- Purpose: support the free end of a ball screw, and stop the carriage if it overruns
- Positions are (across, up) from the screw axis, depths outward from the base's end face
- Bearing: 17 x 6, fixed on the screw, inner face at depth 1.3; it must be free to move 1.3 inward and 0.7 outward
- Base: M3 threads at (±21, -6.2) and (±10, -17.3); 3 mm dowels at (±17.5, -16.5), 3 mm out
- Bearing and base heights can differ by 0.09 mm, and the screw must not be bent
- Inner side: a cover and two bumpers, on M2.5 screws at (±12, 5.2); 890 N held on the bumpers together, 1.8 kN or more in a blow
- Sensor slots in the base, from 25.4 outward and -15.75 to -9.75 high, stay open
- Tools pass overhead at 11.5; bed at -21.5; width 60
- 500 a year, dry cell

The bearing's travel decides the thickness: 1.3 + 6 + 0.7 = 8 mm, so the whole ring stays in the bore. That bore is 17.02, a sliding fit, straight through and chamfered at both ends.

Because the heights can differ, the dowels only hang the plate: their holes are 3.4, and so are the screw holes. The screw centres the plate, and then it is tightened.

The top is at 10.5, 1 mm below passing tools, with 2 mm of metal over the bore. Below -9.5 the plate narrows to 42 mm, so sensor nuts can enter the slots.

Bumper blows prise it about its lower edge: 1,800 x 26.2 / (2 x 14.8) = 1.6 kN or more on each upper screw, which uses up the 1.6 kN that an M3 gives at 1 N m, so this is to be tested. The plate is milled from 6061-T6 bar, and the screw heads sink 1.5 mm below the face.

The part in FreeCAD (millimetres):

```python
"""Idle plate."""

import FreeCAD as App
import Part
from FreeCAD import Vector

WIDTH = 60
LEAD_IN = 0.3  # chamfer at the bearing's bore and the dowel holes
CLEAR = {2: 2.4, 2.5: 2.9, 3: 3.4}
M3_SINK_D = 6
IDLE_T = 8
IDLE_TOP = 10.5
PLATE_STEP = -9.5
PLATE_BOTTOM = -21
PLATE_FOOT_W = 42
PLATE_R = 1.5
PLATE_STEP_R = 2.5
PLATE_FOOT_R = 0.5
END_SCREWS = [(s * u, v) for u, v in ((21, -6.2), (10, -17.3)) for s in (-1, 1)]
IDLE_SINK = 4.5
DOWEL_OUT = 3
DOWELS = [(s * 17.5, -16.5) for s in (-1, 1)]
IDLE_DOWEL_HOLE = CLEAR[3]  # the idle plate hangs on its dowels with play, and the screw centres it before it is bolted tight
DOWEL_ROOM = 1  # hole beyond each end of a dowel
BEARING_D = 17
FLOAT_FIT = 0.02
IDLE_BUMPERS = [(s * 12, 5.2) for s in (-1, 1)]
DOWN = Vector(0, 0, -1)
UP = Vector(0, 0, 1)


def bore(d, depth, mouth, direction):
    """A plain hole from its mouth into the plate."""
    return Part.makeCylinder(d / 2, depth, mouth, direction)


def lead_in(d, mouth, direction):
    """The chamfer at the mouth of a hole."""
    return Part.makeCone(d / 2 + LEAD_IN, d / 2, LEAD_IN, mouth, direction)


def plate_outline(top, thickness):
    """The plate's outline, up to the given top, as a solid of the given thickness."""
    w, f = WIDTH / 2, PLATE_FOOT_W / 2
    points = [
        (-f, PLATE_BOTTOM), (f, PLATE_BOTTOM), (f, PLATE_STEP), (w, PLATE_STEP),
        (w, top), (-w, top), (-w, PLATE_STEP), (-f, PLATE_STEP),
    ]
    wire = Part.makePolygon([Vector(x, y, 0) for x, y in points + points[:1]])
    solid = Part.Face(wire).extrude(Vector(0, 0, thickness))
    for x, ys, r in (
        (w, (PLATE_STEP, top), PLATE_R),
        (f, (PLATE_STEP,), PLATE_STEP_R),
        (f, (PLATE_BOTTOM,), PLATE_FOOT_R),
    ):
        corners = [
            e for e in solid.Edges
            if abs(e.CenterOfMass.z - thickness / 2) < 0.01
            and abs(abs(e.CenterOfMass.x) - x) < 0.01
            and any(abs(e.CenterOfMass.y - y) < 0.01 for y in ys)
        ]
        solid = solid.makeFillet(r, corners)
    return solid


def plate_fixings(thickness, sink, dowel_hole, dowels):
    """Screw holes and round dowel holes toward the base."""
    holes = []
    for x, y in END_SCREWS:
        holes.append(bore(CLEAR[3], thickness, Vector(x, y, thickness), DOWN))
        holes.append(bore(M3_SINK_D, sink, Vector(x, y, thickness), DOWN))
    for x, y in dowels:
        holes.append(bore(dowel_hole, DOWEL_OUT + DOWEL_ROOM, Vector(x, y, 0), UP))
        holes.append(lead_in(dowel_hole, Vector(x, y, 0), UP))
    return holes


plate = plate_outline(IDLE_TOP, IDLE_T)
holes = plate_fixings(IDLE_T, IDLE_SINK, IDLE_DOWEL_HOLE, DOWELS)
holes.append(bore(BEARING_D + FLOAT_FIT, IDLE_T, Vector(0, 0, 0), UP))
holes.append(lead_in(BEARING_D + FLOAT_FIT, Vector(0, 0, 0), UP))
holes.append(lead_in(BEARING_D + FLOAT_FIT, Vector(0, 0, IDLE_T), DOWN))
for x, y in IDLE_BUMPERS:
    holes.append(bore(2.5, IDLE_T, Vector(x, y, 0), UP))
for hole in holes:
    plate = plate.cut(hole)

result = plate.removeSplitter()
Part.show(result)
```
